We need 200 a year of the lower end piece for an engraver's vertical guide, which steadies the tips of two rods and a lead screw. Its upper face lies 71.5 mm above the bed, and work 55 mm tall must pass beneath; from the screw's axis, with y to the rear, the 12 mm rods stand at x ±29 and need pockets 2 mm deep, a 40 x 20 mm spine bar stands on the face at y 27 with M5 threads at x ±10, and the screw's 5 mm journal runs in a 5 x 16 x 5 mm ball bearing, kept from rising by the screw's thread. Two side plates, from x 20 to 30 on each side and from y 17 rearward, reach 2.5 mm below the upper face and must not touch, while cutting loads each rod's end with about 30 N sideways.

Work passes close below, so nothing may hang from the underside. The plate is 10 mm thick, which leaves 61.5 mm above the bed, and its four M5 heads are sunk 5.2 mm from below. Under the 2 mm rod pockets that leaves 2.8 mm of metal, ample for 30 N sideways.

It is milled from 6061. The bearing drops in from above, into a seat 5 mm deep and 0.01 mm tight, because a tighter one would pinch the balls. A 13 mm hole below leaves a 1.5 mm shoulder and room for the journal's tip.

The side plates get rebates 3 mm deep that start at x 19.5. That is 0.5 mm of air below and beside them, so they can't lift the plate off the spine. The rebates' inner corners have a 3.5 mm radius for the cutter.

CAD program (build123d, mm):

```python
"""Bottom plate, about the screw's axis; its underside is z = 0 and its upper face z = 10."""

from build123d import *

PLATE = 10
EDGE = 0.5  # chamfer on plate edges and lead-in at seats
CLEAR = {3: 3.4, 4: 4.5, 5: 5.5, 6: 6.6}
SUNK = {3: (6, 3.5), 5: (9.5, 5.2)}  # counterbore: diameter, depth
CELL = 20
ROD_D = 12
ROD_POCKET = 2
BEARING_D, BEARING_W = 19, 6  # the seat's default sizes, not used on this plate
Z_BEARING_D = 16
Z_BEARING_W = 5
SEAT_GRIP, SEAT_SHOULDER = 0.01, 1.5  # M7: a tighter seat would pinch the balls
FOOT_H = 12
END_H = 58
END_BELOW = 20
BED_TOP = FOOT_H + END_H
Y_AXIS_Z = FOOT_H + END_BELOW
SPACER_RISE = 7
X_AXIS = (60, 150)  # the engraver's crosswise screw: so far behind and above the gantry's foot screws
GUIDE_GAP = 61.5  # from the bed to the underside of the Z guide
CHEEK_BELOW = 50
SPINE_Y = 27
SPINE_HOLES = [(-CELL / 2, SPINE_Y), (CELL / 2, SPINE_Y)]
Z_RODS = [(-29, 0), (29, 0)]
Z_PLATE_HALF, Z_PLATE_FRONT, Z_PLATE_STEP, Z_PLATE_R = 37, 20, 16, 5
REBATE_SIZE, REBATE_Y, REBATE_R = 40, 13, 3.5
REBATE_PLAY = 0.5  # under and beside each cheek, the side plate that must not touch
FOOT_Z = Y_AXIS_Z + SPACER_RISE
X_AXIS_Z = FOOT_Z + X_AXIS[1]
SPINE_BOTTOM = BED_TOP + GUIDE_GAP + PLATE
REBATE, REBATE_X = SPINE_BOTTOM - (X_AXIS_Z - CHEEK_BELOW) + REBATE_PLAY, CELL - REBATE_PLAY  # the cheeks reach into the bottom plate
DOWN = (Align.CENTER, Align.CENTER, Align.MAX)
FLIP = Rot(180, 0, 0)
Z = Vector(0, 0, 1)


def top(points, z=PLATE, of=Location()):
    """Places on an upper face."""
    return [of * Pos(x, y, z) for x, y in points]


def under(points, z=0, of=Location()):
    """Places on a lower face."""
    return [of * Pos(x, y, z) * FLIP for x, y in points]


def hole(places, d, depth=PLATE, lead_in=0):
    with Locations(places):
        Cylinder(d / 2, depth, align=DOWN, mode=Mode.SUBTRACT)
        if lead_in:
            Cone(d / 2, d / 2 + lead_in, lead_in, align=DOWN, mode=Mode.SUBTRACT)


def counterbored(places, m):
    hole(places, CLEAR[m])
    hole(places, *SUNK[m])


def bearing_seat(place, d=BEARING_D, width=BEARING_W):
    hole([place], d - SEAT_GRIP, width, EDGE)
    hole([place], d - 2 * SEAT_SHOULDER)


def rounded(corners):
    """An outline through corners (x, y, radius)."""
    with BuildSketch() as outline:
        Polygon([c[:2] for c in corners], align=None)
        for x, y, r in corners:
            if r:
                fillet(outline.vertices().sort_by_distance((x, y, 0))[0], r)
    return outline.sketch


def plate(corners, thick=PLATE):
    """A plate with its edges broken on both faces."""
    with BuildPart() as blank:
        extrude(rounded(corners), thick, dir=Z)
        faces = blank.faces().sort_by(Axis.Z)
        chamfer(faces[0].edges() + faces[-1].edges(), EDGE)
    return blank.part


def z_plate_outline(reach):
    """About the Z screw; the tongue at the rear covers spine and cheeks."""
    tongue, back = CELL + PLATE, SPINE_Y + CELL / 2
    return [(-Z_PLATE_HALF, -Z_PLATE_FRONT, Z_PLATE_R), (reach, -Z_PLATE_FRONT, Z_PLATE_R), (reach, Z_PLATE_STEP, 2), (tongue, Z_PLATE_STEP, REBATE_R), (tongue, back, 2),
            (-tongue, back, 2), (-tongue, Z_PLATE_STEP, REBATE_R), (-Z_PLATE_HALF, Z_PLATE_STEP, 2)]


with BuildPart() as deck:
    add(plate(z_plate_outline(Z_PLATE_HALF)))
    bearing_seat(Pos(0, 0, PLATE), Z_BEARING_D, Z_BEARING_W)
    counterbored(under(Z_RODS + SPINE_HOLES), 5)
    hole(top(Z_RODS), ROD_D, ROD_POCKET, EDGE)
    with BuildSketch(Plane.XY.offset(PLATE)):  # rebates for the cheeks
        with Locations([(s * (REBATE_X + REBATE_SIZE / 2), REBATE_Y + REBATE_SIZE / 2) for s in (-1, 1)]):
            RectangleRounded(REBATE_SIZE, REBATE_SIZE, REBATE_R)
    extrude(amount=-REBATE, mode=Mode.SUBTRACT)

result = deck.part
```
